The case carries the motor and gears of a robot vacuum's left drive wheel and is also the arm on which that wheel swings. With the motor's axis as origin and its face at z 0, a motor 24.4 across and 31 long lies on the negative side, with a 6.4 boss and M3 screws at y ±8.5; 2 mm gear pins stand at x 11.25, 22.5 and 36.9, a 9.2 mm axle journal turns at x 51.25 under up to 57 N, and gears reach z 14.2. A cover closes the case at z 14.6, held by ST2.2 tapping screws at (17, ±11.4) and (65.25, 0). The arm turns about the motor's axis in a chassis bore of 28.45 between z -18 and -20.4 and, by a 6.1 stub on the cover, in an outer bore of 6.25 from z 16.8 outward, a spring pulls with 16 N at (-3.2, 22.3, -24.5), a 65 mm tyre runs on the axle between z -1.5 and -16.5, and 50,000 are wanted a year in dusty rooms.

The motor's axis is the pivot, so one sleeve does two jobs: it holds the motor and turns in the chassis. It is 26 mm long and tapers from 28.6 to 28.1 outside, which leaves about 0.2 mm of play in the 28.45 bore. It also stays clear of the tyre, whose edge passes 18.7 mm from the pivot.

Gears need steady shaft distances beside a warm motor, so I choose PA6 with 30% glass. Injection moulding forms the pin seats, axle bearing and motor face in one piece. The pins sit in blind holes of 2.04 mm, and each boss rises to just under its gear.

The axle's bearing is 5.6 mm long: 57 / (9.2 x 5.6) = 1.1 MPa. The spring hooks into a 3 mm thick eye at the sleeve's end, and a 4 mm web along the sleeve carries its pull. The eye meets the web in a neck 3.5 mm wide between sharp notches: 16 x 3 / (3 x 3.5² / 6) = 7.8 MPa, which the nylon bears. The web narrows from the eye toward z 0, its outer end from 19.5 to 19.25 mm off the pivot's axis, so the mould half that forms the outside of the case draws off it along z.

The part in CadQuery (millimetres):

```python
"""Left gear case."""

from math import asin, degrees
import cadquery as cq

SIDES = (1, -1)  # the two sides of the motor's axis, +y and -y
DRAFT, LEAD_IN = 0.75, 0.3
CLEAR = 3.2
SMALL_PILOT = 1.75
SMALL_BOSS = 5.2
WHEEL_STAGES = ((0.5, 12, 33), (0.5, 12, 33), (0.6, 12, 36), (0.7, 12, 29))
WHEEL_SHAFTS = [sum(m * (a + b) / 2 for m, a, b in WHEEL_STAGES[:k]) for k in range(5)]
WHEEL_PLANES = ((2.4, 5.4), (5.8, 10.3), (10.7, 14.2))
PIN_SEAT = 2.04
PIN_FROM = 1
TYRE_D = 65
AXLE_Z = TYRE_D / 2
PIVOT_Z = 29
ARM = WHEEL_SHAFTS[-1]
ARM_RISE = degrees(asin((AXLE_Z - PIVOT_Z) / ARM))
CASE_R = 14.3
CASE_H = 14.6
SLEEVE = 26
CASE_SCREWS = [(17, 11.4), (17, -11.4), (ARM + 14, 0)]
JOURNAL = 9.2
LEVER, LEVER_LEAN, WHEEL_MOTOR_HOLES = 22.5, 12, 17


def level(z):
    return cq.Workplane("XY", origin=(0, 0, z))


def discs(d, spots, start, end, draft=0):
    """Round pads or cutters; with draft they narrow from start to end."""
    return level(start).pushPoints(spots).circle(d / 2).extrude(end - start, taper=draft)


def case_body(inset, start, end):
    d = 2 * (CASE_R - inset)
    return level(start).center(ARM / 2, 0).slot2D(ARM + d, d).extrude(end - start, taper=DRAFT)


def lead_in(d, spots, mouth, inward):
    """Chamfers the mouths of upright bores."""
    return discs(d + 2 * LEAD_IN, spots, mouth, mouth + inward * (LEAD_IN + 0.1), 45)


MIDDLE = [(0, 0)]
AXLE = [(ARM, 0)]
PINS = [(x, 0) for x in WHEEL_SHAFTS[1:4]]

floor, (plane_a, plane_b, _) = 2, WHEEL_PLANES
seat_a, seat_b = plane_a[0] - 0.2, plane_b[0] - 0.2

case = (
    case_body(0.1, 0, CASE_H)
    .union(discs(SMALL_BOSS + 1.4, CASE_SCREWS, 0, CASE_H, DRAFT))
    .cut(case_body(1.9, CASE_H, floor))
    .union(discs(SMALL_BOSS + 0.2, CASE_SCREWS, floor, CASE_H, DRAFT))
)

# the sleeve holds the motor and is the inner journal; its lever takes the spring
lever_from, lever_to = CASE_R - 1, LEVER - 3
lever = (
    level(-SLEEVE)
    .center(0, (lever_from + lever_to) / 2)
    .rect(4, lever_to - lever_from)
    .extrude(SLEEVE, taper=0.55)
)
eye = level(-SLEEVE).center(0, LEVER).circle(7 / 2).circle(2.4 / 2).extrude(3)
turn = LEVER_LEAN - ARM_RISE
case = (
    case.union(discs(2 * CASE_R, MIDDLE, 0, -SLEEVE, 0.55))
    .cut(discs(25.1, MIDDLE, -SLEEVE, 0, 0.55))
    .union(lever.rotate((0, 0, 0), (0, 0, 1), turn))
    .union(eye.rotate((0, 0, 0), (0, 0, 1), turn))
)

# size 370 motor face
case = case.cut(discs(6.6, MIDDLE, 0, floor)).cut(
    discs(CLEAR, [(0, s * WHEEL_MOTOR_HOLES / 2) for s in SIDES], 0, floor)
)

# pin seats and the axle's bearing
case = (
    case.union(discs(4.4, PINS[:1], floor, seat_a))
    .union(discs(4.4, PINS[1:], floor, seat_b, DRAFT))
    .union(discs(JOURNAL + 3.6, AXLE, floor, seat_b, DRAFT))
    .cut(discs(PIN_SEAT, PINS, PIN_FROM, CASE_H))
    .cut(discs(JOURNAL + 0.15, AXLE, 0, CASE_H))
    .cut(lead_in(PIN_SEAT, PINS[:1], seat_a, -1))
    .cut(lead_in(PIN_SEAT, PINS[1:], seat_b, -1))
    .cut(lead_in(JOURNAL + 0.15, AXLE, seat_b, -1))
    .cut(lead_in(25.1, MIDDLE, -SLEEVE, 1))
)

# Cored holes for tapping screws.
result = case.cut(discs(SMALL_PILOT + 0.1, CASE_SCREWS, CASE_H, floor, DRAFT))
```
